Closes the flat gear case on the side of a robot's wrist.

- The case's rim follows two rounds, of 92 and 60 mm radius, with centres 159 mm apart, joined by tangents
- The gear room behind is up to 136 mm wide
- M5 threads, 14 mm deep, from the centre of the larger round with x toward the smaller: (−84, 0), (212, 0), (−35, ±76), (60, ±72), (164, ±53)
- A 1 mm rubber gasket lies between and must be pressed evenly
- Keeps grease in and cutting dust out; no bearing or shaft is supported here
- Sits at the end of a long arm, where every gram counts against payload, and may be knocked
- Comes off for service
- 200 a year

Nothing turns in this part, so it can be a plain flat plate. What matters is even pressure on the gasket. The widest gap between neighbouring screws is 106 mm, from (60, 72) to (164, 53), and a 5 mm plate bridges it stiffly. 

Aluminium 6061 gives that thickness at about a third of steel's weight, and withstands knocks. The outline repeats the case's rim, so no edge stands proud to catch on a sheet.

The blank is laser-cut with eight 5.5 mm holes, which needs no machining. M5x16 screws then still have about 10 mm of thread in the case. The cut edges stay square and need deburring by hand before painting.

The model, in CadQuery:

```python
"""Side cover."""

import math
import cadquery as cq

CLEAR = {3: 3.4, 4: 4.5, 5: 5.5, 6: 6.6, 8: 9, 10: 11, 12: 13.5, 16: 17.5, 20: 22}
CROSS_X = 1.5 * (20 + 86)  # module * (gear teeth + idler teeth)
SIDE_R = (92, 60)
SIDE_COVER_T = 5
COVER_SCREWS = [(-84, 0), (CROSS_X + 53, 0)] + [(x, s * z) for s in (1, -1) for x, z in ((-35, 76), (60, 72), (CROSS_X + 5, 53))]


def side_outline():
    """Two rounds joined by their tangents."""
    big, small = SIDE_R
    lean = math.asin((big - small) / CROSS_X)
    s, c = math.sin(lean), math.cos(lean)
    return (
        cq.Workplane("XY")
        .moveTo(big * s, -big * c)
        .lineTo(CROSS_X + small * s, -small * c)
        .threePointArc((CROSS_X + small, 0), (CROSS_X + small * s, small * c))
        .lineTo(big * s, big * c)
        .threePointArc((-big, 0), (big * s, -big * c))
        .close()
    )


result = (
    side_outline()
    .extrude(SIDE_COVER_T)
    .faces(">Z")
    .workplane(origin=(0, 0, 0))
    .pushPoints(COVER_SCREWS)
    .hole(CLEAR[5])
)
```
